- 3,000 a year, for use indoors.
- Closes the open back of a robot's cable post, so that the harness inside is neither seen nor touched.
- Datum: table level below the robot's shoulder axis; y back, z up.
- The post is 31 mm wide. Its back face stands upright at y = 129 mm up to z = 296.8 mm. There it bends, on a radius of 77 mm, into a slope that runs forward and up at 35.5° to the horizontal and ends at z = 393.5 mm. Without the bend, upright and slope would meet at z = 336.5 mm.
- M4 threads on the middle line, square to the face: one at z = 148 mm, one 7 mm down the slope from its upper end.
- The base's top lies below at z = 142.5 mm.
- Load: knocks and hands only.

One moulding in PC-ABS, 2.5 mm thick, follows the upright back, the bend and the slope, so there is no joint for dust or fingers. It is as wide as the post, 31 mm. It starts at z = 143.2 mm, 0.7 mm above the base, and ends square at the top of the slope.

The two legs stand at an angle to each other. The part therefore lies aslant in the mould, so that both legs draw in one direction. Neither screw hole lies along that direction; both are drilled to 4.5 mm in a jig, which saves two slides.

Two blisters, 18 mm wide inside, stand up to 8 mm out of the back. Their walls are 2 mm at the sides and the crest, and 2.5 to 3.8 mm at the sloping ends, with 1.3 mm radii in the inside corners.

The part in CadQuery (millimetres):

```python
"""Post cover."""

import math
import cadquery as cq


def slope(degrees):
    return math.tan(math.radians(degrees))


CLEAR = {3: 3.4, 4: 4.5, 5: 5.5, 8: 9}  # ISO 273 medium
POST_HALF = 15.5
POST_BACK = 129
POST_TOP = 398.5
CAP_T = 5
SPINE_Z, SPINE_R, SPINE_ANGLE = 336.5, 77, 35.5  # the seat of the cover turns into its slope
POST_COVER_T, POST_COVER_Z, POST_SCREW_Z, POST_SCREW_DOWN = 2.5, 143.2, 148, 7
BLISTER_WALL, BLISTER_R = 2, 1.3  # the radius in their inside corners; the corner opposite has one wall more
SPINE_RUN = (POST_TOP - CAP_T - SPINE_Z) / math.sin(math.radians(SPINE_ANGLE))
SPINE_WAY = cq.Vector(0, -math.cos(math.radians(SPINE_ANGLE)), math.sin(math.radians(SPINE_ANGLE)))
SPINE_OUT = cq.Vector(0, SPINE_WAY.z, -SPINE_WAY.y)
SPINE_TOP = cq.Vector(0, POST_BACK, SPINE_Z) + SPINE_WAY * SPINE_RUN
SPINE = cq.Plane(origin=SPINE_TOP, xDir=(-1, 0, 0), normal=SPINE_OUT)  # y runs up the slope


def across(profile, half):
    """A side profile (y, z), drawn out to both sides of the middle plane."""
    return cq.Workplane("YZ").workplane(offset=-half).polyline(profile).close().extrude(2 * half)


def spine_body(grow, half, low=POST_COVER_Z, high=POST_TOP + 40):
    """All that lies in front of the cover's seat."""
    corner_z = SPINE_Z + grow * slope((90 - SPINE_ANGLE) / 2)
    back = POST_BACK + grow
    profile = [(-40, low), (back, low), (back, corner_z), (back - (high - corner_z) / slope(SPINE_ANGLE), high), (-40, high)]
    return (
        across(profile, half)
        .edges(cq.selectors.NearestToPointSelector((0, back, corner_z)))
        .fillet(SPINE_R + grow)
    )


def post_blisters(wall=0):
    """Two blisters that give the harness room; with a wall, their hollows."""
    t, w, below = POST_COVER_T - wall, 1.6 * wall, -1 if wall else 1
    low = [(POST_BACK + below, 184 + w), (POST_BACK + t + 8, 198 + w / 2), (POST_BACK + t + 8, 226 - w / 2), (POST_BACK + below, 240 - w)]
    high = [(below, -60 + w), (t + 8, -52.5 + w), (t + 7, -23 - w / 2), (below, -14 - w)]
    half = 11 - wall

    def blister(profile, base):
        wedge = (
            cq.Workplane("XY")
            .workplane(offset=-100)
            .polyline([(-half, base - 2), (half, base - 2), (half - 1.5, base + 14), (1.5 - half, base + 14)])
            .close()
            .extrude(400)
        )
        return across(profile, half).intersect(wedge).edges("not <Y").fillet(BLISTER_R + BLISTER_WALL - wall)

    on_slope = cq.Location(cq.Plane(origin=SPINE_TOP, xDir=(1, 0, 0), normal=SPINE_WAY))
    return blister(low, POST_BACK), cq.Workplane(obj=blister(high, 0).val().moved(on_slope))


def post_cover_side(inner, half):
    """All that lies in front of the cover's outer or inner face, with the blisters blended into it."""
    grow = 0 if inner else POST_COVER_T
    wall = BLISTER_WALL if inner else 0
    low, high = post_blisters(wall)

    def on_seat(edge):
        c = edge.Center()
        return c.y < POST_BACK + grow + 0.01 and (c - SPINE_TOP).dot(SPINE_OUT) < grow + 0.01

    # the edges of the seat itself all reach its sides, those around the blisters do not
    return (
        spine_body(grow, half)
        .union(low)
        .union(high)
        .edges(cq.selectors.BoxSelector((-12, -100, 0), (12, 200, 500), boundingbox=True))
        .filter(on_seat)
        .fillet(BLISTER_R + wall)
    )


cover = (
    post_cover_side(False, POST_HALF)
    .cut(post_cover_side(True, 20))
    .cut(cq.Workplane(SPINE).box(40, 100, 40, centered=(True, False, True)))
)

# screw holes at the foot and the head
foot_hole = (
    cq.Workplane("XZ", origin=(0, POST_BACK, POST_SCREW_Z))
    .circle(CLEAR[4] / 2)
    .extrude(2 * POST_COVER_T, both=True)
)
head_hole = (
    cq.Workplane(SPINE)
    .center(0, -POST_SCREW_DOWN)
    .circle(CLEAR[4] / 2)
    .extrude(2 * POST_COVER_T, both=True)
)

result = cover.cut(foot_hole).cut(head_hole)
```
